Outer form of a small adult's right prosthetic hand, without its thumb. Datum: centre of the wrist face.
- Encloses a metal frame 16 mm wide, from 4.8 mm up to the pads of index and middle finger, 114 mm up. The frame has a large opening through it.
- A thumb lever 6.35 mm thick swings 60.5° about a cross axle, 15.5 mm palmward and 32 mm up. It comes out at palm and back.
- The lever's round tip, 10.4 mm across, must stop with its centre 23.8 mm back and 62.3 mm up.
- Axle screws with 5.56 mm heads go in from both sides.
- The wrist face is 46 mm round and takes a flange of 31 × 5.1 mm, which must stand 0.3 mm proud of it, and an 8 mm screw.
- The thumb presses the two finger pads with up to 154 N.
- Worn without a glove and washed daily; must pass for a hand across a table.
- Room: 135 mm long, 80 mm wide.
- 400 a year.

A surface that looks like skin, grips and survives daily washing points to pigmented rubber. I take urethane of about 85 Shore A, moulded straight round the frame. It fills the frame's opening and so can't slide off, and nails, wrinkles 0.33 mm deep and creases of 0.45 mm come out of the mould for nothing.

Index and middle finger are fused, so both share the frame. Ring and little finger fold on to the palm, out of the pinch.

The slot is 9.6 mm wide, which leaves 1.6 mm on each side of the lever. A vault in its roof, 67.6 mm up, catches the lever's tip, so the open stop is soft and needs no extra piece. Towards the back the floor falls away at 45°, clear of the tip. Both mouths are rounded by 0.5 mm.

Side holes of 5.8 mm pass the screw heads, and a 31.2 mm recess takes the flange.

The part in CadQuery (millimetres):

```python
"""Hand body."""

import math
import cadquery as cq

WRIST_D = 46
WRIST_GAP = 0.3  # the flange stands so far proud of the rubber, so that the hand screws home on metal
STUD_BORE = 8.1
FLANGE_T = 5.1
FLANGE_SEAT = 31.2
SLOT_W, SLOT_FLOOR, SLOT_TOP, SLOT_R = 9.6, 9.5, 61, 0.8
SLOT_EDGE = 0.5  # radius round its two mouths
SLOT_RAMP_X = 19.5  # from here the floor falls away to the back at 45 degrees, clear of the lever's tip
SLOT_LIP = (-16, 43)  # its end on top of the thumb mound
SLOT_ROOF = [(-1, 44), (10.5, SLOT_TOP)]
SLOT_VAULT = [(10, 58), (10.5, SLOT_TOP), (13.5, 64.5), (22, 67.6), (27, 67.6), (36, 59)]  # takes the lever's tip, and stops it wide open
SLOT_SQUARE_X = -16  # behind this the floor's corners are square, like the core's
SLOT_REACH = 50
CORE_W, CORE_FOOT = 16, FLANGE_T - WRIST_GAP
CORE_OUTLINE = [(-16.5, CORE_FOOT, 2), (19, CORE_FOOT, 2), (31.5, 62, 30), (27.5, 94, 12), (12, 112, 14), (-8.5, 114, 1),  # x, z, corner radius
                (-8.5, 111.5, 1), (-1, 109, 10), (8.5, 107, 6), (20.5, 89, 8), (18, 58, 30), (9, 40, 14), (-22.5, 39, 7), (-22.5, 26, 10)]
CORE_STOP = [(12, 15.75, 1), (17.5, 15.6, 2.5)]  # the cable arm lands flat on this step 5 degrees past shut; the hardest pinch takes about 3.5
CORE_OPENING = [(-12.5, 13, 2.8), (8.3, 13, 2.8), *CORE_STOP, (16.5, 31, 5), (-8.5, 31, 4), (-13.5, 23, 6)]  # the rubber keys through it
SAW_D, SEAT_SAW_D = 50, 12.7  # the window between the cheeks is the track of two side cutters
SAW_TRACKS = [[(-33.5, 14), (-33.5, 49), (0, 49)], [(40.3, 58.5), (40.3, 18)]]
SEAT_TRACK = [(x, SLOT_FLOOR + SEAT_SAW_D / 2) for x in (-9.3, 6.5)]
PIVOT_X, PIVOT_Z = -15.5, 32
RECESS_D = 5.8
POLES = 24
CUFF = [(0, WRIST_D), (3, WRIST_D), (8, WRIST_D + 2)]  # z, diameter
PALM = {  # z: outline
    17: [(0.5, 28.5), (-7, 28), (-15, 25), (-21, 20), (-25, 14), (-27, 7), (-27.5, 0), (-27, -7), (-25.5, -13.5), (-21, -20.5), (-15, -24.5), (-8, -26),
         (-1, -25.5), (5.5, -24), (12, -21.5), (17, -18), (21.5, -13), (24.5, -7), (26, 0), (25.5, 7), (24, 13.5), (20.5, 19.5), (15, 24), (7, 27.5)],
    28: [(5, 32), (-5, 32), (-13.5, 30), (-22, 24.5), (-27.5, 16.5), (-30, 8.5), (-30.5, -0.5), (-30, -8.5), (-28, -17), (-24.5, -23), (-18, -27), (-10.5, -28),
         (-2.5, -27.5), (5.5, -25.5), (12.5, -22.5), (18.5, -19), (23.5, -14), (27.5, -6.5), (28.5, 0), (29, 7.5), (27, 15.5), (24.5, 21.5), (19.5, 27), (13, 30.5)],
    38: [(10.5, 35), (0.5, 33.5), (-10, 30.5), (-19.5, 25.5), (-26.5, 17.5), (-29.5, 8.5), (-30, -1), (-29.5, -9), (-28, -16), (-24, -23.5), (-18.5, -27.5), (-10.5, -29),
         (-0.5, -27.5), (8.5, -25.5), (15, -23.5), (21, -20), (26, -15), (29.5, -8), (31, 0), (31, 8.5), (30, 18), (28, 25.5), (24.5, 31), (18.5, 34.5)],
    46: [(14.5, 37.5), (7, 34.5), (-2, 28), (-11.5, 21.5), (-20, 14.5), (-25, 5), (-25.5, -2.5), (-24, -8.5), (-21.5, -14), (-17.5, -19), (-11, -22.5), (-3, -24.5),
         (4, -25.5), (10.5, -26), (18, -24.5), (23.5, -21.5), (28.5, -16), (32, -8), (33.5, 0), (33.5, 9.5), (32.5, 18), (30, 28), (27, 34.5), (21.5, 37.5)],
    48: [(16.5, 38.5), (10, 36), (3, 29), (-2.5, 22), (-5.5, 13.5), (-5.5, 6), (-5, -1.5), (-4.5, -8), (-4, -12.5), (-2.5, -18.5), (0.5, -22), (4, -24),
         (8, -25.5), (13.5, -26), (19.5, -24.5), (25, -21), (29, -16), (32, -9.5), (34, -0.5), (34, 9), (33, 18.5), (31, 27), (28, 34.5), (23.5, 37.5)],
    54: [(18, 40), (12.5, 37.5), (9, 30), (8, 19.5), (4, 11.5), (-0.5, 6), (-1.5, -1), (0, -7), (1.5, -12.5), (3.5, -18), (6, -22), (9.5, -25),
         (14.5, -26.5), (19.5, -26), (23, -24.5), (27, -21.5), (30.5, -17), (33.5, -10.5), (35.5, -3.5), (37, 5.5), (34.5, 17), (32, 28), (29, 36.5), (24, 39.5)],
    60: [(19.5, 40.5), (14, 39), (12, 31.5), (12, 20.5), (7.5, 9.5), (2.5, 1.5), (3.5, -4.5), (5, -9.5), (6, -15), (6.5, -18.5), (9, -23.5), (12.5, -26.5),
         (17, -27.5), (21.5, -27), (26, -25), (29.5, -21.5), (32.5, -17), (35, -10), (37.5, -1.5), (41, 7.5), (35.5, 16), (31, 25.5), (28, 34), (24, 39)],
    66: [(19.5, 34.5), (16.5, 32.5), (14.5, 26), (13.5, 16.5), (12, 6), (10, -2), (9.5, -8.5), (9.5, -12), (9, -16.5), (9.5, -21.5), (11, -24.5), (15, -27.5),
         (20, -28), (24.5, -27), (28.5, -24.5), (31.5, -21), (33.5, -17), (34.5, -12.5), (35, -7), (34.5, -1), (32.5, 8), (28.5, 20), (25.5, 28), (22.5, 32.5)],
    72: [(22, 14.5), (20, 14), (17.5, 10.5), (15, 3.5), (13.5, -2), (12, -7.5), (11.5, -11.5), (11, -15), (11, -19), (12, -22.5), (14, -25), (18, -27),
         (22, -27), (26, -26), (29.5, -24), (32, -21), (33.5, -18), (34, -14.5), (34.5, -11), (33.5, -7), (31.5, -2.5), (28.5, 3.5), (26.5, 9), (24, 13)],
}
INDEX = [(12.5, 78.5, 34, 78.5, -25.5, -1), (14, 85.5, 33, 87.5, -25, -1), (15.5, 87.5, 32.5, 96, -24, -1), (14, 89, 28, 102, -23, -1),
         (9, 96, 21, 109.5, -22, -0.5), (5, 102, 15, 115.5, -21, -0.5), (4.5, 104, 8, 117.5, -20.5, -0.5), (1.5, 104, 1, 118.5, -20, -0.5),
         (-6, 105.5, -6, 119, -19, 0), (-12.5, 109, -12.5, 119, -17.5, -0.5), (-15.5, 113.5, -16.5, 119, -13, -4.5)]
MIDDLE = [(18, 40, 28.5, 40, -3, 13), (14, 50, 34.5, 50, -7, 17), (11.5, 58, 38.5, 57, -6.5, 16.5), (10.5, 66, 40, 64, -5.5, 15.5),
          (12, 78.5, 35.5, 77, -5.5, 15), (13.5, 85.5, 34.5, 87, -5.5, 14.5), (15.5, 87.5, 33.5, 96, -5.5, 14.5), (14, 89, 28, 102, -5.5, 14.5),
          (9, 96, 21, 109.5, -5, 14.5), (5, 102, 15, 115.5, -4.5, 15), (4.5, 104, 8, 118, -4, 15), (1.5, 104, 1, 119, -3.5, 15.5),
          (-6, 105, -6, 120, -2, 16.5), (-12, 109, -12.5, 120, -0.5, 16.5), (-15.5, 113.5, -16.5, 119.5, 4, 12.5)]
RING_ROOT = [(14, 36, 26, 36, 9, 23), (13, 45, 32, 45, 6, 28), (13, 54, 35.5, 54, 7, 29), (13, 63, 33.5, 63, 8.5, 28.5),
             (13, 75, 30, 75, 10, 28), (12, 85, 27.5, 86, 10.5, 27.5), (14.5, 90.5, 21, 91, 15, 23)]
RING_FOLD = [(12.5, 93.5, 21.5, 93.5, 14.5, 24), (8.5, 89, 27, 89, 10, 28), (6.5, 81, 29, 80, 9.5, 27.5), (4, 73, 21.5, 71, 9, 26),
             (3.5, 66.5, 18.5, 64, 8.5, 25.5), (1.5, 58.5, 15, 56.5, 8, 24.5), (2.5, 54.5, 10.5, 53.5, 11.5, 20.5)]
LITTLE_ROOT = [(8, 34, 21, 34, 20, 30.5), (7, 43, 28, 43, 18, 36), (9.5, 52, 31.5, 52, 19, 39.5), (10.5, 61, 28.5, 61, 22, 40.5),
               (10, 70, 25, 70, 24, 41.5), (9, 77, 22.5, 78, 25.5, 41.5), (11.5, 82, 17, 82.5, 30.5, 37)]
LITTLE_FOLD = [(11, 84.5, 17.5, 84.5, 30, 37.5), (7.5, 80.5, 21.5, 80.5, 25.5, 41), (6, 75, 24, 73, 24.5, 41.5), (5, 69, 19.5, 66.5, 24, 40),
               (4.5, 63.5, 17.5, 61.5, 23.5, 38.5), (3.5, 57.5, 15.5, 55, 22.5, 36.5), (4.5, 53.5, 11, 52.5, 25.5, 32.5)]
FINGER_FULLNESS = (2.7, 2.3)
WRINKLE, CREASE = (0.33, 66), (0.45, 40)  # depth, and half the angle of the vee
INDEX_WRINKLES = [(23, -12.5, 95.5, 42, 6.5, 1), (23, -12.5, 93.5, 29, 7, 0), (23, -12.5, 92, 16, 6.5, -0.8),
                  (7, -10.5, 110, 80, 5.5, 0.8), (8, -10.5, 110, 66, 6.5, 0), (10, -10.5, 109, 57, 6.5, -0.8)]
MIDDLE_WRINKLES = [(23.5, 4.5, 95.5, 42, 6, 1), (23.5, 4.5, 93.5, 29, 6.5, 0), (23.5, 4.5, 92, 16, 6, -0.8),
                   (7, 5.5, 110, 80, 5.5, 0.8), (8, 5.5, 110, 66, 6.5, 0), (10, 5.5, 109, 57, 6.5, -0.8)]
RING_WRINKLES = [(12, 17.8, 74.5, 174, 5, -0.6), (12, 17.7, 71.8, 174, 5, 0.8), (16, 19, 86, 112, 5, -0.6), (19.5, 19, 86, 88, 5.5, 0)]
LITTLE_WRINKLES = [(12, 32.3, 70.5, 174, 4.5, -0.6), (12, 32, 68, 174, 4.5, 0.6), (14, 33.5, 78, 116, 4.5, -0.6), (16.5, 33.5, 78, 88, 5, 0)]
INDEX_CREASES = [(8, -10.5, 109, -122, 85), (23, -12.5, 87.5, -176, 95), (22, -15, 70, 198, 50)]
MIDDLE_CREASES = [(8, 5.3, 109, -122, 85), (23, 4.5, 87.5, -176, 95), (24, 4.5, 69, 180, 30)]
INDEX_NAIL, MIDDLE_NAIL = (-8, -9.3, 114, 92, 13, 5.2), (-8, 7.7, 114, 92, 13, 5.2)
RING_NAIL, LITTLE_NAIL = (8, 16.5, 61.3, 176, 10.5, 5), (10, 30.3, 60, 178, 9.5, 4.2)
NAIL_FULLNESS, NAIL_EDGE = 2.6, 0.7  # the groove is deeper by that share at the nail's free edge
SEAM = (-0.15, 55)  # a fine ridge of flash on the cuff, under each mouth of the slot
SEAM_SPANS = {-1: (0.3, 8.5), 1: (0.3, 4.7)}  # palm side and back: z from and to
POLE_GAIN = 3 / (2 + math.cos(2 * math.pi / POLES))  # a control polygon stands so far outside its circle


def oval(turn, fullness):
    """A point of the unit oval."""
    c, s = math.cos(turn), math.sin(turn)
    r = (abs(c) ** fullness + abs(s) ** fullness) ** (-1 / fullness)
    return c * r, s * r


def section(row, fullness=FINGER_FULLNESS):
    """The control polygon of one row of a digit."""
    x0, z0, x1, z1, y0, y1 = row
    centre = cq.Vector(x0 + x1, y0 + y1, z0 + z1) * 0.5
    across, to_palm = cq.Vector(0, y1 - y0, 0) * 0.5, cq.Vector(x0 - x1, 0, z0 - z1) * 0.5
    spots = [oval(2 * math.pi * k / POLES, fullness[k > POLES / 2]) for k in range(POLES)]
    return [centre + (across * a + to_palm * b) * POLE_GAIN for a, b in spots]


def tip(polygon):
    """The same polygon drawn in to its centre, which closes a loft as a dome."""
    centre = sum(polygon, cq.Vector()) * (1 / POLES)
    return [centre + (p - centre) * 0.08 for p in polygon]


def rail(poles):
    """The uniform cubic spline with these poles, drawn through its knots."""
    knots = [
        poles[0],
        (poles[1] * 3 + poles[2] * 7 + poles[3] * 2) * (1 / 12),
        *((a + b * 4 + c) * (1 / 6) for a, b, c in zip(poles[2:-4], poles[3:-3], poles[4:-2])),
        (poles[-4] * 2 + poles[-3] * 7 + poles[-2] * 3) * (1 / 12),
        poles[-1],
    ]
    ends = [(poles[1] - poles[0]) * 3, (poles[-1] - poles[-2]) * 3]
    spline = cq.Edge.makeSpline(knots, tangents=ends, parameters=[float(k) for k in range(len(knots))], scale=False)
    return cq.Wire.assembleEdges([spline])


def flowing(polygons):
    """A smooth solid through a row of control polygons, lofted round its lengthwise rails."""
    rails = [rail([(p[k - 2] + p[k - 1] * 4 + p[k]) * (1 / 6) for p in polygons]) for k in range(POLES)]
    side = cq.Solid.makeLoft(rails + rails[:1]).Faces()[0]
    ends = [cq.Face.makeFromWires(cq.Wire.assembleEdges([rim])) for rim in side.Edges() if rim.IsClosed()]
    return cq.Solid.makeSolid(cq.Shell.makeShell([side, *ends]))


def digit(rows, fullness=FINGER_FULLNESS, both_ends=False):
    polygons = [section(row, fullness) for row in rows]
    return flowing([tip(polygons[0])] * both_ends + polygons + [tip(polygons[-1])])


def outlook(x, y, z, angle):
    """A plane inside a digit: its x runs across the digit, its z out through the skin."""
    turn = math.radians(angle)
    return cq.Plane(origin=(x, y, z), xDir=(0, 1, 0), normal=(math.cos(turn), 0, math.sin(turn)))


def way_out(skin, ray):
    """The point where a ray (origin, direction) leaves the skin."""
    origin, direction = ray
    inside = cq.Edge.makeLine(origin, origin + direction * 100).intersect(skin)
    return max((cq.Vector(*v.toTuple()) for v in inside.Vertices()), key=lambda p: p.dot(direction))


def groove(skin, rays, vee, fades, closed=False):
    """A vee along the points where the rays leave the skin; with a negative depth it is a ridge."""
    depth, flank = vee
    face = [f for f in skin.Faces() if f.geomType() != "PLANE"][-1]
    hits = [way_out(skin, ray) for ray in rays]
    vees = []
    for k, (point, fade) in enumerate(zip(hits, fades)):
        normal = face.normalAt(point)
        before, after = (k - 1, (k + 1) % len(hits)) if closed else (max(k - 1, 0), min(k + 1, len(hits) - 1))
        side = normal.cross(hits[after] - hits[before]).normalized() * math.tan(math.radians(flank))
        root = point - normal * (depth * fade)
        vees.append(cq.Wire.makePolygon([root, root + (normal + side) * (3 * depth), root + (normal - side) * (3 * depth)], close=True))
    return cq.Solid.makeLoft(vees + vees[:closed])


def lined(skin, nail, wrinkles, creases=()):
    """The digit with the groove round its nail, and wrinkles and creases that run out at their ends."""
    *place, length, half = nail
    view = outlook(*place)
    rim = [oval(2 * math.pi * k / POLES, NAIL_FULLNESS) for k in range(POLES)]
    rays = [(view.toWorldCoords((a * half, b * length / 2, 0)), view.zDir) for a, b in rim]
    grooves = [groove(skin, rays, WRINKLE, [1 + NAIL_EDGE * max(b, 0) ** 2 for _, b in rim], closed=True)]
    steps = [k / 6 for k in range(-6, 7)]
    fades = [1 - 1.4 * s ** 4 for s in steps]
    for *place, half, bow in wrinkles:
        view = outlook(*place)
        rays = [(view.toWorldCoords((half * s, bow * (1 - s * s), 0)), view.zDir) for s in steps]
        grooves.append(groove(skin, rays, WRINKLE, fades))
    for *place, wrap in creases:
        view = outlook(*place)
        turns = [math.radians(wrap * s) for s in steps]
        rays = [(view.origin, view.zDir * math.cos(t) + view.xDir * math.sin(t)) for t in turns]
        grooves.append(groove(skin, rays, CREASE, fades))
    for cutter in grooves:
        skin = skin.cut(cutter)
    return cq.Workplane(obj=skin)


def upright(width):
    """The XZ workplane from which an extrusion by the width comes to lie astride the middle."""
    return cq.Workplane("XZ", origin=(0, width / 2, 0))


def rounded(corners, width):
    """A plate through corners (a, b, radius)."""
    arcs = []
    for before, corner, after in zip(corners[-1:] + corners[:-1], corners, corners[1:] + corners[:1]):
        point, r = cq.Vector(*corner[:2]), corner[2]
        back = (cq.Vector(*before[:2]) - point).normalized()
        ahead = (cq.Vector(*after[:2]) - point).normalized()
        half = back.getAngle(ahead) / 2
        reach = r / math.tan(half)
        middle = point + (back + ahead).normalized() * (r / math.sin(half) - r)
        arcs.append([(p.x, p.y) for p in (point + back * reach, middle, point + ahead * reach)])
    path = upright(width).moveTo(*arcs[-1][-1])
    for start, middle, end in arcs:
        path = path.lineTo(*start).threePointArc(middle, end)
    return path.close().extrude(width)


def slot():
    """The room in which the lever swings, open at the palm and at the back."""
    room = (
        upright(SLOT_W)
        .polyline([(-SLOT_REACH, SLOT_FLOOR), (SLOT_REACH, SLOT_FLOOR), (SLOT_REACH, SLOT_TOP), *SLOT_ROOF[::-1], SLOT_LIP,
                   (SLOT_LIP[0], SLOT_TOP), (-SLOT_REACH, SLOT_TOP)])
        .close()
        .extrude(SLOT_W)
    )
    bar = (
        cq.Workplane("YZ", origin=(-SLOT_REACH, 0, (SLOT_FLOOR + SLOT_TOP) / 2))
        .rect(SLOT_W, SLOT_TOP - SLOT_FLOOR)
        .extrude(2 * SLOT_REACH)
        .edges("|X")
        .fillet(SLOT_R)
    )
    vault = upright(SLOT_W).polyline(SLOT_VAULT).close().extrude(SLOT_W)
    ramp = (
        upright(SLOT_W)
        .polyline([(SLOT_SQUARE_X, SLOT_FLOOR), (SLOT_RAMP_X, SLOT_FLOOR), (SLOT_RAMP_X + SLOT_FLOOR, 0), (SLOT_REACH, 0),
                   (SLOT_REACH, 2 * SLOT_FLOOR), (SLOT_SQUARE_X, 2 * SLOT_FLOOR)])
        .close()
        .extrude(SLOT_W)
    )
    return room.intersect(bar).union(vault).union(ramp)


def at_mouth(edge):
    """Whether an edge of the slotted hand runs round a mouth of the slot."""
    middle = edge.positionAt(0.5)
    return 1 <= middle.z <= SLOT_TOP + SLOT_R and abs(middle.y) <= SLOT_W / 2 + SLOT_R


def hand_skin():
    """Wrist, palm and index finger in one loft, slotted, with the other three fingers grown out of it."""
    cuff = [section((-d / 2, z, d / 2, z, -d / 2, d / 2), (2, 2)) for z, d in CUFF]
    palm = [[cq.Vector(x, y, z) for x, y in outline] for z, outline in PALM.items()]
    index = [section(row) for row in INDEX]
    trunk = flowing(cuff + palm + index + [tip(index[-1])])
    room = slot()
    hand = lined(trunk, INDEX_NAIL, INDEX_WRINKLES, INDEX_CREASES).cut(room)
    hand = hand.edges("%BSPLINE").filter(at_mouth).fillet(SLOT_EDGE)
    for side, (z0, z1) in SEAM_SPANS.items():
        rays = [(cq.Vector(0, 0, z0 + (z1 - z0) * k / 4), cq.Vector(side, 0, 0)) for k in range(5)]
        hand = hand.union(groove(trunk, rays, SEAM, [1] * 5))
    return (
        hand
        .union(lined(digit(MIDDLE), MIDDLE_NAIL, MIDDLE_WRINKLES, MIDDLE_CREASES).cut(room))
        .union(digit(RING_ROOT))
        .union(digit(LITTLE_ROOT))
        .union(lined(digit(RING_FOLD, both_ends=True), RING_NAIL, RING_WRINKLES))
        .union(lined(digit(LITTLE_FOLD, both_ends=True), LITTLE_NAIL, LITTLE_WRINKLES))
    )


def wrist_pin():
    """The recess of the stud's flange, and the hole of the wrist screw."""
    bore = cq.Workplane("XY").circle(STUD_BORE / 2).extrude(SLOT_FLOOR)
    return cq.Workplane("XY", origin=(0, 0, -CORE_FOOT)).circle(FLANGE_SEAT / 2).extrude(2 * CORE_FOOT).union(bore)


def pivot_pin(side):
    """The deep recess through which the axle and a pivot screw reach their cheek."""
    return (
        cq.Workplane("XZ", origin=(PIVOT_X, side * CORE_W / 2, PIVOT_Z))
        .circle(RECESS_D / 2)
        .extrude(-side * WRIST_D)
    )


def core_blank():
    """The core's outline with the opening that the rubber fills, and the window between its cheeks."""
    blank = rounded(CORE_OUTLINE, CORE_W).cut(rounded(CORE_OPENING, CORE_W))
    for d, track in [(SEAT_SAW_D, SEAT_TRACK), *((SAW_D, track) for track in SAW_TRACKS)]:
        for (x0, z0), (x1, z1) in zip(track, track[1:]):
            blank = blank.cut(
                upright(SLOT_W)
                .center((x0 + x1) / 2, (z0 + z1) / 2)
                .slot2D(math.hypot(x1 - x0, z1 - z0) + d, d, math.degrees(math.atan2(z1 - z0, x1 - x0)))
                .extrude(SLOT_W)
            )
    return blank


def make_hand_body():
    body = hand_skin()
    for room in (wrist_pin(), pivot_pin(-1), pivot_pin(1), core_blank()):
        body = body.cut(room)
    return body


result = make_hand_body()
```
